Please design the front corner post of a frame that carries a fast hanging robot. Heights are from the floor. The post stands on a 15 mm foot plate and ends under a cap whose underside is at 2,096 mm. Square S235 rails, 160 mm across, meet two adjacent faces, centred at 480 and 2,020 mm.

An emergency stop goes on the downstream face at 1,200 mm, 25 mm off the centreline toward the conveyors. It comes on a plate with four M4 screws at the corners of a 54 mm square; its contact block, 30 × 38 mm, reaches 44 mm behind the plate. The lead runs down to an M16 × 1.5 socket at 250 mm, in line below.

Take 1.5 kN downward and 120 N sideways at the upper rail. Sway costs placing accuracy, so keep it small. The room is damp. We need 240 a year.

Stiffness governs, not strength. I use 160 × 160 × 4 mm square tube in S235, which welds to the rails face to face. As a simple cantilever under 120 N at 2,020 mm it moves about 0.16 mm; a 100 × 4 tube would move over four times as much. Bending stress is only about 2 MPa.

The tube is sawn square to 2,081 mm, the distance between foot plate and cap. Being closed, it also hides the stop's lead and keeps water off it.

A 50 mm hole lets the contact block through, as its diagonal is 48.4 mm. Four M4 threads round it hold the plate, and an M16 × 1.5 thread takes the socket. All are cut straight in the 4 mm wall, so no nuts are needed inside a tube that nobody can reach into. These openings also vent the tube while its ends are welded. It is painted with the frame.

The model, in CadQuery:

```python
"""Front leg. z = 0 is at the tube's mid-length, 1,055.5 mm above the floor; +x points downstream, +y toward the conveyors."""

import cadquery as cq


def corners(x, y, about=(0, 0)):
    return [(about[0] + a * x, about[1] + b * y) for a, b in ((-1, -1), (1, -1), (1, 1), (-1, 1))]


FRAME_H = 2100
TUBE = 160
TUBE_WALL = 4
TUBE_R = 8
FOOT_T = 15
LEG_CAP_T = 4
LEG_L = FRAME_H - FOOT_T - LEG_CAP_T
LEG_STOP_Y = 25
LEG_STOP_Z = 1200
LEG_SOCKET_Z = 250
LEG_STOP_D = 50
STOP_PLATE_HOLES = corners(27, 27)
M12_THREAD = 16


def drilled(plane, d, points=((0, 0),)):
    """Cutters for holes through the tube's wall, down from each point on the plane."""
    return cq.Workplane(plane).pushPoints(points).circle(d / 2).extrude(-TUBE_WALL)


def box_section(size, wall, radius, length):
    inside = size - 2 * wall
    bore = cq.Workplane("XY").box(inside, inside, length).edges("|Z").fillet(radius - wall)
    return cq.Workplane("XY").box(size, size, length).edges("|Z").fillet(radius).cut(bore)


LEG_STOP, LEG_SOCKET = (
    cq.Plane.named("YZ", origin=(TUBE / 2, LEG_STOP_Y, z - FOOT_T - LEG_L / 2))
    for z in (LEG_STOP_Z, LEG_SOCKET_Z)
)

leg = (
    box_section(TUBE, TUBE_WALL, TUBE_R, LEG_L)
    .cut(drilled(LEG_STOP, LEG_STOP_D))
    .cut(drilled(LEG_STOP, 4, STOP_PLATE_HOLES))
    .cut(drilled(LEG_SOCKET, M12_THREAD))
)

result = leg
```
